A bandsaw's stop button, start button and lamp switch need a front plate on the column.

Datum: the centre of the plate, on the column's face.

- The column has an opening of 68 x 98 mm, and M3 threads at x ±34, y ±56.
- Stop and start buttons fit 22.5 mm holes. Each has a 29 mm ring nut behind. The stop button's cap is 38 mm across and the start button's 27 mm.
- The lamp switch snaps into a cut-out of 13 x 19.2 mm, upright.
- Stop must be on top and easy to hit without touching start.
- Terminals at 230 V lie just behind.
- Room on the column: 100 x 160 mm. Wood dust, indoors.
- 400 a year.

With 230 V terminals behind it, the plate should neither conduct nor keep burning, so it is flame-retardant ABS (V0), moulded in black. Moulding also forms the holes and screw bosses in one step.

It measures 86 x 130 mm, which covers the opening and the screws outside it. It is a shallow tray, 6 mm high, with 2.5 mm walls all round so that it cools evenly, and 3 degrees of draft on its sides. Four bosses with 3.4 mm holes support the screws, so that tightening them doesn't bend the face.

The stop button is in the middle at y 26. The start button is at (-15, -20), which leaves 16 mm between their caps. The lamp switch sits beside start, at (19, -20). All three, with their nuts, stay inside the column's opening.

Rows of shallow grooves, 0.8 mm deep, run along the top and bottom of the face.

CAD program (CadQuery, mm):

```python
"""Panel."""

import cadquery as cq

PANEL = (86, 130)
PANEL_H = 6
PANEL_WALL = 2.5
PANEL_SCREWS = [(x, z) for x in (-34, 34) for z in (-56, 56)]
STOP_BUTTON, START_BUTTON, ROCKER, BUTTON_HOLE = (0, 26), (-15, -20), (19, -20), 22.5  # IEC 60947-5-1 holes


def holes(d, depth, *spots):
    return cq.Workplane("XY").pushPoints(spots).circle(d / 2).extrude(depth)


def slab(size, radius, length, origin=(0, 0, 0), taper=0):
    outline = cq.Sketch().rect(*size).vertices().fillet(radius)
    return cq.Workplane("XY", origin=origin).placeSketch(outline).extrude(length, taper=taper)


def panel_hollow():
    return slab([s - 2 * PANEL_WALL for s in PANEL], 6, PANEL_H - PANEL_WALL, taper=3)


screw_boss = cq.Solid.makeCone(3.4, 3.6, PANEL_H - PANEL_WALL)
screw_bosses = cq.Workplane("XY").pushPoints(PANEL_SCREWS).eachpoint(lambda loc: screw_boss.moved(loc))

p = (
    slab(PANEL, 8, PANEL_H, taper=3)
    .faces(">Z")
    .edges()
    .fillet(1.5)
    .cut(panel_hollow())
    .union(screw_bosses)
    .cut(holes(3.4, PANEL_H, *PANEL_SCREWS))
    .cut(holes(BUTTON_HOLE, PANEL_H, STOP_BUTTON, START_BUTTON))
    .cut(slab((13, 19.2), 0.3, PANEL_H, (*ROCKER, 0)))
)
for x in range(-24, 25, 6):
    length = 8 + x * x / 100
    for side in (-1, 1):
        y = side * (PANEL[1] / 2 - 3 - length / 2)
        p = p.cut(slab((3, length), 1.4, 1, (x, y, PANEL_H - 0.8)))

result = p
```
